A servo motor's front ball bearing is carried by an aluminium end flange that runs between 20 and 100 °C. This part gives the bearing a seat that stays true over that range. Depths run rearward from the flange's mounting face.

- Bearing: 90 mm outside, 23 mm wide, from 7 to 30 mm. Its outer ring rests against a stop at 7 mm.
- Behind it a ring with an M92 x 1.5 male thread, engaged from 31.5 to 37.5 mm, clamps the outer ring.
- Loads: 2,690 N radially, and 980 N rearward through the clamping ring.
- The flange's hub, 106 mm outside, can surround this part from 4.5 to 20.5 mm.
- From 22.5 mm on, the cast winding surrounds it with a 99 mm bore. A rotating plate starts at 39 mm.
- 12,000 a year.

Over 80 K a 90 mm seat in bare aluminium would open by 90 x 0.000011 x 80 = 0.08 mm against the bearing. The seat is therefore mild steel, turned, and cast into the flange. The alloy shrinks onto it as it cools and squeezes the bore. The sleeve therefore goes into the die with 0.3 mm of stock on the faces of its bore, and seat, relief and thread are finished in the casting. The program gives the finished sizes.

The outside is 97 mm: 1 mm clear of the winding, with 4.5 mm of alloy round it in the hub. That leaves a 3.5 mm wall at the bearing. A lip 2.5 mm thick, bored 80 mm, forms the stop.

A groove 0.8 mm deep and 4.15 mm wide lies midway along the 16 mm held by the hub. The alloy fills it. The ridge's shear area is 97π x 4.15 = 1,260 mm², so 980 N gives under 1 MPa. The groove runs all round, so it doesn't keep the sleeve from turning while the ring is tightened. A smooth outside would leave that to the alloy's grip alone, so the 16 mm in the hub have a straight knurl: 304 teeth of 1 mm pitch, 0.4 mm deep, which the alloy fills too. Less the groove, their flanks have 304 x 0.4 x 11.85 = 1,440 mm² at a radius of 48.3 mm, so each 100 N m of tightening presses the alloy with 1.4 MPa. The knurl measures 97 mm over its teeth, and leaves a 3.1 mm wall between them.

M92 x 1.5 has a core of 90.4 mm, so the bearing passes through the thread. A 2.5 mm relief ahead of it lets the threading tool run out. The wall is thinnest there, at 2.3 mm.

CAD program (build123d, mm):

```python
"""Front sleeve."""

from build123d import *

HUB_END = 20.5
FRONT_BEARING, FRONT_BEARING_AT = (40, 90, 23), 7  # 6308
SLEEVE_D = 97
SLEEVE_AT = 4.5
SLEEVE_END = 37.5
SLEEVE_LIP_D = 80
ANCHOR = (0.8, 4.15)
KNURLS, KNURL_DEPTH = 304, 0.4  # straight teeth of 1 mm pitch
CLAMP_M = 92
CLAMP_RELIEF = 2.5


def section(points):
    """Half a section through the Z axis, from (radius, z) corners."""
    with BuildSketch(Plane.XZ) as half:
        with BuildLine():
            Polyline(*points, close=True)
        make_face()
    return half.sketch


def band(r0, r1, z0, z1):
    return section([(r0, z0), (r1, z0), (r1, z1), (r0, z1)])


CLAMP_AT = FRONT_BEARING_AT + FRONT_BEARING[2]
ANCHOR_AT, RELIEF_AT = (SLEEVE_AT + HUB_END - ANCHOR[1]) / 2, CLAMP_AT - 1
CLAMP_THREAD_AT = RELIEF_AT + CLAMP_RELIEF
SLEEVE_SEAT = [(FRONT_BEARING[1] / 2, RELIEF_AT), (FRONT_BEARING[1] / 2, FRONT_BEARING_AT), (SLEEVE_LIP_D / 2, FRONT_BEARING_AT), (SLEEVE_LIP_D / 2, SLEEVE_AT)]


def sleeve_blank(outside, inside, anchor_at):
    """A sleeve without relief, thread and knurl, from the corners of its finished bore; the stock for machining is left off."""
    with BuildPart() as blank:
        revolve(section([*inside, (outside / 2, inside[-1][1]), (outside / 2, inside[0][1])]), Axis.Z)
        revolve(band(outside / 2 - ANCHOR[0], outside, anchor_at, anchor_at + ANCHOR[1]), Axis.Z, mode=Mode.SUBTRACT)
    return blank.part


def front_sleeve_blank():
    return sleeve_blank(SLEEVE_D, [(FRONT_BEARING[1] / 2, SLEEVE_END), *SLEEVE_SEAT[1:]], ANCHOR_AT)


thread = CLAMP_M / 2
# Corners of the knurl, root and peak in turn; the peaks are cut off by the sleeve's outside
knurl = [tuple(Vector(SLEEVE_D / 2 + r, 0, 0).rotate(Axis.Z, (k + part) * 360 / KNURLS))[:2] for k in range(KNURLS) for r, part in ((-KNURL_DEPTH, 0), (0.1, 0.5))]
with BuildPart() as sleeve:
    add(front_sleeve_blank())
    revolve(section([(0, CLAMP_THREAD_AT), (thread, CLAMP_THREAD_AT), (thread, SLEEVE_END - 0.3), (thread + 0.3, SLEEVE_END), (0, SLEEVE_END)]), Axis.Z, mode=Mode.SUBTRACT)
    revolve(band(0, thread + 0.2, RELIEF_AT, CLAMP_THREAD_AT), Axis.Z, mode=Mode.SUBTRACT)
    with BuildSketch(Plane.XY.offset(SLEEVE_AT - 1)):  # the knurl keeps the sleeve from turning in the hub
        Circle(SLEEVE_D / 2 + 1)
        Polygon(*knurl, align=None, mode=Mode.SUBTRACT)
    extrude(amount=HUB_END - SLEEVE_AT + 1, mode=Mode.SUBTRACT)

result = sleeve.part
```
